A fixed cover passes between a robot's cross carriage and the upright unit that it carries. I need the pair of pieces that bridge this gap, one above the cover and one below.

From the carriage's middle, the cover's edges are 75 mm up and down and the carriage's ends 89 mm. Carriage and upright unit have parallel faces 17 mm apart; the carriage is 72 mm wide. At 83 mm up and down, each joint has two M5 screws, 28 mm either side of the centreline, and a 5 mm dowel on it. Screws and dowel run right through from one neighbour to the other.

The unit and its tool hang forward and tilt the joint with up to 5 N m. The head accelerates sideways with 45 N. Both pieces must be alike in length, or the needle leans. That makes 600 a year.

What matters here is one length, held alike on two pieces. A solid 6061 bar, 72 x 12 mm and milled to 17 mm between its faces, gives that with least trouble.

The 12 mm height spans 77 to 89 mm from the carriage's middle. It clears the cover by 2 mm and ends flush with the carriage. The 72 mm width uses the whole carriage, which gives the joint a broad seat.

The tilting load is light: 5 N m over 166 mm puts 30 N on each piece.

All three holes are 5.5 mm clearance holes. The middle one lets the dowel pass freely, because the dowel must line up carriage and upright unit directly; a third fit in between would only add error. The piece is the same either way up, so it can't be put in wrongly.

CAD program (build123d, mm):

```python
"""Head spacer.

The origin lies on the carriage's face, in the middle of the piece: 83 mm above or below the carriage's middle.
x runs across the carriage, y up, and z toward the upright unit.
"""

import functools
import math
from build123d import *

CLEAR = {3: 3.4, 4: 4.5, 5: 5.5, 6: 6.6, 8: 9}
RAIL_SINK = 1
GUIDE_H = 16
SLED_UNDER = GUIDE_H - RAIL_SINK
SLED_T = 16
SLED_TOP = SLED_UNDER + SLED_T
BEAM_Y = 418
X_SLED_W = 72
SPACER_H = 12
SPACER_SCREW_X = 28
BACK_Y = 358
BACK_T = 12
CUT = Mode.SUBTRACT
FACING = {"+Z": (0, 0, 0), "-Z": (180, 0, 0), "+X": (0, 90, 0), "-X": (0, -90, 0), "+Y": (-90, 0, 0), "-Y": (90, 0, 0)}


def sites(facing, level, points, frame=Pos()):
    """Places on a face, their z pointing out of it; the points are the two other coordinates, in the order x, y, z."""
    k = "XYZ".index(facing[1])
    return [frame * Location((*p[:k], level, *p[k:]), FACING[facing]) for p in points]


def block(x0, x1, y0, y1, z0, z1, mode=Mode.ADD):
    with Locations(((x0 + x1) / 2, (y0 + y1) / 2, (z0 + z1) / 2)):
        Box(abs(x1 - x0), abs(y1 - y0), abs(z1 - z0), mode=mode)


def outline(*corners):
    """A closed sketch through corners; a third number rounds that corner."""
    with BuildSketch() as sketch:
        Polygon(*[c[:2] for c in corners], align=None)
        for corner in corners:
            if len(corner) > 2:
                fillet(sketch.vertices().sort_by_distance(corner[:2])[0], corner[2])
    return sketch.sketch


@functools.cache
def spun(*profile):
    with BuildPart() as part:
        revolve(outline(*profile).moved(Plane.XZ.location), Axis.Z)
    return part.part


def turned(profile, places=(Pos(),), mode=Mode.ADD):
    """Revolves a profile of (radius, z) about the z of each place."""
    solid = spun(*profile)
    with Locations(*places):
        add(solid, mode=mode)


def point_of(d):
    """The length of a 140 degree drill's point."""
    return d / 2 * math.tan(math.radians(20))


def drilled(places, d, depth, blind=False):
    turned([(0, 0), (d / 2, 0), (d / 2, -depth), (0, -depth - blind * point_of(d))], places, CUT)


SPACER_T = BEAM_Y - SLED_TOP - BACK_Y - BACK_T

with BuildPart() as part:
    block(-X_SLED_W / 2, X_SLED_W / 2, -SPACER_H / 2, SPACER_H / 2, 0, SPACER_T)
    drilled(sites("+Z", SPACER_T, [(-SPACER_SCREW_X, 0), (0, 0), (SPACER_SCREW_X, 0)]), CLEAR[5], SPACER_T)

result = part.part
```
